The front of a 3.3 kg cleaning robot rests on a small swivelling wheel. Design the wheel.

It turns on a steel pin, 3 mm across and 24 long, held 12 mm above the floor in a fork. The fork's cheeks are 16.6 mm apart and its roof is 25.5 mm above the floor. Pin and wheel pull out together by hand, so that owners can pick off hair.

The load is about 6 N at up to 0.31 m/s, on tiles, wood and carpet, with grit and damp from a mop. The fork swings round whenever the robot turns on the spot, and the wheel must not scrub or mark the floor. Nobody will ever oil it. We need 100,000 a year.

The axle's height sets the radius at 12 mm, which leaves 1.5 mm under the fork's roof. At 0.31 m/s the wheel turns at about 250 rpm. The pin presses with only 6 / (3 × 16) = 0.13 MPa, so a plain bore will do. I choose acetal, which slides dry on steel and takes up almost no water.

The wheel is 16 wide, with 0.3 mm free at each cheek, so it doesn't sink into carpet. Its tread is crowned: 12 mm radius in the middle, 10.4 at the edges. On a hard floor only the middle touches, so the wheel can swivel without its edges scrubbing.

The bore is 3.2 and runs the full width, which keeps the wheel upright on its pin. A solid wheel would sink as it cools, so a 2 mm web joins hub and rim, with a recess on each side. The mould parts round the crown and needs no slides.

The model, in build123d:

```python
"""Caster wheel, drawn lying on its side: the pin runs along z, and the origin is in the wheel's middle, 12 above the floor in use."""

from build123d import *

CASTER_R = 12
CASTER_W = 16


def spin(profile, at=(0, 0), mode=Mode.ADD):
    """Feature: a profile in r and z, revolved about an upright axis."""
    revolve(Pos(*at) * Plane.XZ.location * profile, Axis((*at, 0), (0, 0, 1)), mode=mode)


half = CASTER_W / 2
with BuildPart() as wheel:
    with BuildSketch() as section:
        with BuildLine():
            ThreePointArc((CASTER_R - 1.6, -half), (CASTER_R, 0), (CASTER_R - 1.6, half))
            Polyline((CASTER_R - 1.6, half), (CASTER_R - 3.4, half), (CASTER_R - 3.6, 1), (3.9, 1), (3.7, half), (1.6, half), (1.6, -half), (3.7, -half), (3.9, -1), (CASTER_R - 3.6, -1),
                     (CASTER_R - 3.4, -half), (CASTER_R - 1.6, -half))
        make_face()
    spin(section.sketch)

result = wheel.part
```
